- Rear part of the cover over an engraving machine's travelling head. It keeps dust and spray off cables and water tubes.
- Datum: the cover's lower front edge, in the middle; y to the rear, z up.
- Two side plates close it left and right, 188 apart. They are cut to its profile.
- A lift-off lid covers the front up to y = 150, its top at z = 149. Both should look like one surface.
- Cables and tubes come up through the floor between y = 258 and 318. Most bend forward below z = 50; the motor's lead, at y = 275, rises to z = 103 and the brake's, at y = 268, to z = 128.
- A gland for a corrugated hose, thread M32, stands upright at x = -25, y = 228. Its nut below is 38 across flats.
- Rear limit y = 345.
- The hose flexes with every stroke.
- 200 a year.

One folded sheet can make top, slope and rear wall without a seam where spray could enter. It is DC01, 1.2 thick, laser-cut and bent twice with an inner radius of 3.

The top runs level with the lid from y = 150. It must stay flat under the gland: the nut's corners reach 22 mm from its centre, to y = 250. So the first bend is at 258. From there the sheet slopes to the rear wall at y = 334, which is 71 high. At y = 318, behind the last tube, the slope is still about 85 high where 50 is needed, and it clears both taller leads, so the corner can be spared.

The gland's hole is 32.4, an easy fit for its thread. The sheet is 188 wide and held along both sides, which steadies it against the hose. Cut edges are broken by 0.3.

The model, in FreeCAD:

```python
"""Head roof."""

import FreeCAD as App
import Part
from FreeCAD import Vector

SHEET = 1.2  # thickness of the sheet
EDGE_BREAK = 0.3  # on cut edges that a hand meets
CARRIAGE_W = 188
HOOD_D = 334
HOOD_H = 149
HOOD_SLOPE = (76, 78)
HOOD_R = 3
LID_D = 150
HOSE_AT = (-25, 228)
HOSE_HOLE = 32.4


def round_off(solid, corners, radius):
    """Rounds the edges along x that run through the given corners."""
    edges = [e for e in solid.Edges if any((e.CenterOfMass - c).Length < 0.01 for c in corners)]
    return solid.makeFillet(radius, edges)


def folded(path, thick, radius, width):
    """A folded sheet, centred on x = 0, that lies to the left of path; radius is the inner one."""
    points = [Vector(0, y, z) for y, z in path]
    runs = [(b - a).normalize() for a, b in zip(points, points[1:])]
    pairs = zip([runs[0], *runs], [*runs, runs[-1]])
    shifts = [Vector(1, 0, 0).cross(a + b) * (thick / (1 + a.dot(b))) for a, b in pairs]
    back = [p + s for p, s in zip(points, shifts)]
    section = Part.Face(Part.makePolygon([*points, *back[::-1], points[0]]))
    section.translate(Vector(-width / 2, 0, 0))
    sheet = section.extrude(Vector(width, 0, 0))
    sheet = round_off(sheet, back[1:-1], radius)
    return round_off(sheet, points[1:-1], radius + thick)


def break_edges(sheet, thick, size):
    """Chamfers the cut edges on both sides of the sheet."""
    rims = [face for face in sheet.Faces if face.Area < thick * sum(edge.Length for edge in face.Edges) / 2]
    edges = [edge for face in rims for edge in face.Edges]
    return sheet.makeChamfer(size, [edge for edge in edges if abs(edge.Length - thick) > 0.01 and not edge.isClosed()])  # round holes lie under a screw, nut, gland or grommet


ROOF_PATH = [(HOOD_D, 0), (HOOD_D, HOOD_H - HOOD_SLOPE[1]), (HOOD_D - HOOD_SLOPE[0], HOOD_H), (LID_D, HOOD_H)]


def make_head_roof():
    roof = folded(ROOF_PATH, SHEET, HOOD_R, CARRIAGE_W)
    roof = roof.cut(Part.makeCylinder(HOSE_HOLE / 2, SHEET, Vector(*HOSE_AT, HOOD_H - SHEET)))
    return break_edges(roof, SHEET, EDGE_BREAK)


result = make_head_roof()
Part.show(result)
```
